- Dead weight for a soil tester's carriage, hung on and taken off by hand for every move.
- Mass: about 8 kg.
- It hangs on two level bars, 19.05 mm in diameter and 270 mm apart between centres, which point ahead from the carriage.
- Three weights share 85 mm of straight bar, so each may take 28 mm. Beyond it the bars turn up by 50°, and the weights go on over these ends.
- The hands need a hold on both sides, gloves on.
- Wet, muddy sites; it gets dropped.
- 120 a year.

Mass in little depth, with handles: a sand-cast iron plate does both in one piece. The body is 210 x 195 x 25.4 mm, about 1.03 million mm³ or 7.3 kg. Two bows add 0.6 kg, which makes 7.9 kg. Three such weights fit on the bars with a millimetre between them.

Each bow is handle and hanger at once. It stands 61 mm out from the plate's side and leaves an opening about 122 mm high and 49 mm deep: deep enough for gloved fingers, and high enough for a whole hand with the bar in it. The bar passes through it with 9 mm to spare outside and 20 mm inside, so the weight goes on without aiming. The bow's section is 16.7 x 12.7 mm with round edges.

The bar and the hand share the opening, and a gloved hand needs about 100 mm of its height. With a bow of 110 mm span, measured between centre lines, the bar would leave 78 mm, and a finger could be caught between bar and bow as the weight is set down. The span is therefore 135 mm, which leaves 103 mm under the bar. That holds while the weight stands square to the bar: held upright over the turned-up ends it leaves 93 mm at most, so there the weight must be leaned back.

Fingers can also be caught between two weights, whose bows stand only 10 mm apart. Each weight must therefore be set down at the front of the straight bar, where 28 mm is left behind the third one's bow, then let go and pushed home by its face. To come off, it is drawn ahead as far before a hand goes round the bow.

The bows rest on the bars 67 mm above the plate's middle, so the weight hangs upright. The plate's edges have 2° of draft both ways from the mid-plane, where the mould parts. Its corners have a 14 mm radius, which chips less when dropped. The bows are the weak spot: a fall of half a metre brings 39 J, and a bow of grey iron that strikes a stone breaks at about 1 J. The weight is therefore cast in ductile iron, EN-GJS-400-15, whose bows bend instead. It is painted.

The part in build123d (millimetres):

```python
"""Square weight, sand-cast in ductile iron EN-GJS-400-15.

The plate lies flat here, with the origin in its middle. On the carriage x points to the left, y up and z ahead, along the bars.
BEAM_TOP, BASE_TOP and the names that end in _Z are heights above the floor.
"""

from build123d import *

T95 = 9.53
GRAB_D = 12.7
GRAB_BEND = 19.5
DRAFT = 2
BEAM_TOP = 1130
BASE_TOP = BEAM_TOP + T95
HORN_D = 19.05
HORN_Z = BASE_TOP + HORN_D / 2
WEIGHT, WEIGHT_H, WEIGHT_T, WEIGHT_Z, GRAB_SPAN = 210, 195, 25.4, 1092, 135  # the span leaves 103 under the bar for a gloved hand
GRAB_Z = HORN_Z + (HORN_D + GRAB_D) / 2 - GRAB_SPAN / 2
UP = (0, 0, 1)
SIDES = (-1, 1)  # right, left


def hoop(span, height):
    """The centre line of a U that stands on the plane z = 0."""
    return [(-span / 2, 0, 0), (-span / 2, 0, height), (span / 2, 0, height), (span / 2, 0, 0)]


corner = 0
radius = 14

with BuildPart() as plate:
    with BuildSketch():
        Rectangle(WEIGHT, WEIGHT_H)
        if corner:
            chamfer(vertices(), corner)
        fillet(vertices(), radius)
    extrude(amount=WEIGHT_T / 2, both=True, taper=DRAFT)
    for side in SIDES:
        with BuildLine() as bow:
            FilletPolyline(*((side * (WEIGHT / 2 - 5 + z), GRAB_Z - WEIGHT_Z + x) for x, _, z in hoop(GRAB_SPAN, 60)), radius=GRAB_BEND)
        with BuildSketch(Plane(bow.line @ 0, x_dir=UP, z_dir=bow.line % 0)):
            SlotOverall(GRAB_D + 4, GRAB_D)
        sweep(path=bow.line)

result = plate.part
```
